Three gases that react with each other reach the lid of a coating chamber in separate tubes. They may meet only here, just above the 16 mm throat that leads down through the lid's centre. Design the block that joins them.

From the throat's axis and the lid's top face:
- The tubes are 316L, 6.35 mm outside and 4.6 mm in bore. They come down vertically at 14 mm radius, at 46°, 166° and 286°, and end 45 mm above the lid.
- The lid offers a flat face of 84 mm diameter with four M5 threads on a 65 mm circle, the first at 30°.

Inside is vacuum with pulses of vapour, and pockets where gas could linger would spoil the film. The lid is aluminium at 120 °C. The joint has to be leak-tight and come apart for cleaning. Twenty a year.

Keeping the gases apart until the last moment means three separate 4.6 mm passages, as wide as the tubes, so that no step holds gas back. They open into one shallow chamber, 36 mm wide and 12 mm high: 12 ml, soon purged. Each stream lands at least 11.7 mm from the axis, outside the throat's 8 mm radius, so it strikes the lid and turns inward instead of shooting straight down.

The tubes are 316L and are welded in, so the block is 316L too. Sockets 6.4 mm wide and 3 mm deep hold them for welding, which makes the block 48 mm tall.

The flange is 76 mm across and 8 mm thick. Its O-ring groove, 54 mm outside, lies within the screws, so their threads stay in air. Vacuum helps: 0.101 x 2,290 mm² = 230 N presses the block down.

It is round, so it is turned from bar. The long passages are drilled from both ends, and electropolished before welding.

CAD program (OpenSCAD, mm):

```openscad
// Inlet block.

$fn = 96;
eps = 0.01;

CLEAR_5 = 5.5;
GAS_BORE = 4.6;
GAS_SOCKET = [6.4, 3];
INLET_D = 52;
INLET_H = 48;
INLET_FLANGE_D = 76;
INLET_FLANGE_T = 8;
INLET_SCREWS = circle_of(4, 65, 30);
MIXER_D = 36;
MIXER_H = 12;
INLET_SOCKETS = [for (angle = [286, 166, 46]) polar(14, angle)];
INLET_SEAL = [45, 3];  // O-ring inside diameter, cord
FILLET = 1;

function polar(r, angle) = [r * cos(angle), r * sin(angle)];

function circle_of(count, d, start = 0) =
    [for (k = [0 : count - 1]) polar(d / 2, start + 360 * k / count)];

function arc(centre, r, from, to, steps = 24) =
    [for (k = [0 : steps]) centre + polar(r, from + (to - from) * k / steps)];

// Outside, land and depth of the face groove that stretches this O-ring a little and squeezes it by a quarter.
function groove_sizes(ring) =
    let (land = round(10.2 * ring[0]) / 10)
    [round(10 * land + 27 * ring[1]) / 10, land, 0.75 * ring[1]];

module seal_groove(ring) {
    sizes = groove_sizes(ring);
    rotate_extrude()
        translate([sizes[1] / 2, -eps])
            square([(sizes[0] - sizes[1]) / 2, sizes[2] + eps]);
}

module body() {
    rotate_extrude()
        polygon(concat(
            [[MIXER_D / 2, 0], [INLET_FLANGE_D / 2, 0], [INLET_FLANGE_D / 2, INLET_FLANGE_T]],
            arc([INLET_D / 2 + FILLET, INLET_FLANGE_T + FILLET], FILLET, 270, 180),
            [[INLET_D / 2, INLET_H - 1], [INLET_D / 2 - 1, INLET_H], [0, INLET_H], [0, MIXER_H]],
            arc([MIXER_D / 2 - FILLET, MIXER_H - FILLET], FILLET, 90, 0)
        ));
}

difference() {
    body();

    seal_groove(INLET_SEAL);

    for (point = INLET_SCREWS)
        translate([point[0], point[1], -eps])
            cylinder(d = CLEAR_5, h = INLET_FLANGE_T + 2 * eps);

    for (point = INLET_SOCKETS)
        translate(point) {
            translate([0, 0, -eps])
                cylinder(d = GAS_BORE, h = INLET_H + 2 * eps);
            translate([0, 0, INLET_H - GAS_SOCKET[1]])
                cylinder(d = GAS_SOCKET[0], h = GAS_SOCKET[1] + eps);
        }
}
```
